Beside the doorway of a passenger pod, the side of a steel pillar and the hollow next to it need a clean face from the floor up to the next trim panel, which begins 478 mm higher. The face is 127.8 mm wide. Along its outer edge lies the 40 mm wide pillar, and along its inner edge stands the 4 mm thick edge of an inner cover. With the door shut, a guide rail on the door passes 5.5 mm outside the outer edge, low down near the floor. Shoes and suitcases will rub and knock it. Make 100 a year.

The trim is a flat panel of 4 mm ABS in its own colour, so scratches from cases don't show a different layer as they would through paint. Laser cutting suits 100 a year and makes the whole outline at once.

It is 127.8 mm wide and 476 mm high, which leaves a 2 mm joint under the upper panel. The 40 mm pillar gives the width for bonding. The rest spans the hollow, and the inner edge backs onto the edge of the cover, so a knock there is supported.

The outer edge runs straight for the full 476 mm and, like the pillar, clears the door's guide rail by 5.5 mm. A notch beside the rail would gain no room, because the pillar behind the panel would still stand 5.5 mm from the rail. It would also bare the pillar just where shoes knock: a notch 39 mm deep would leave only 1 of the pillar's 40 mm to bond.

The model, in build123d:

```python
"""Lower jamb trim, drawn flat: x points to the outer edge, y up, and z through the sheet. The floor lies at y = 382."""

import math
from build123d import *

def sin(degrees):
    return math.sin(math.radians(degrees))


HALF_W = 645
SKIN = 4
GAP = 2
BEAD = (12, 4)
FRAME_INSET = SKIN + BEAD[1]
BELT_Z1 = 860
SILL = (80, 140, 2)
JOIST = (30, 60, 1.5)
BASE_Z = 170
SILL_TOP = BASE_Z + SILL[1]
JOIST_TOP = SILL_TOP + JOIST[1]
HOOP_INSET = 68
STILE = (25, 40, 2.5)
CARRIER = (40, 50)
CARRIER_SEAT = (50, 1)
RAIL_BAR_T = 12
GUIDE_BLOCK = (76, 44, 30)
SEAT_INSET = FRAME_INSET + STILE[0] + RAIL_BAR_T
CARRIER_INSET = SEAT_INSET + GUIDE_BLOCK[2] + CARRIER[0] / 2 - CARRIER_SEAT[1]
CARRIER_X = HALF_W - CARRIER_INSET
SWING_L = 200
SWING_SHUT = 16.5
SWING_X = CARRIER_X - SWING_L * sin(SWING_SHUT)
BRACKET_BACK = 41
FLOOR_T = 12
FLOOR_Z = JOIST_TOP + FLOOR_T
COVER_X = SWING_X - BRACKET_BACK - SKIN


def brick(xs, ys, zs, mode=Mode.ADD):
    with Locations((sum(xs) / 2, sum(ys) / 2, sum(zs) / 2)):
        Box(abs(xs[1] - xs[0]), abs(ys[1] - ys[0]), abs(zs[1] - zs[0]), mode=mode)


with BuildPart() as part:
    brick((COVER_X, HALF_W - HOOP_INSET), (FLOOR_Z, BELT_Z1 - GAP), (0, SKIN))

result = part.part
```
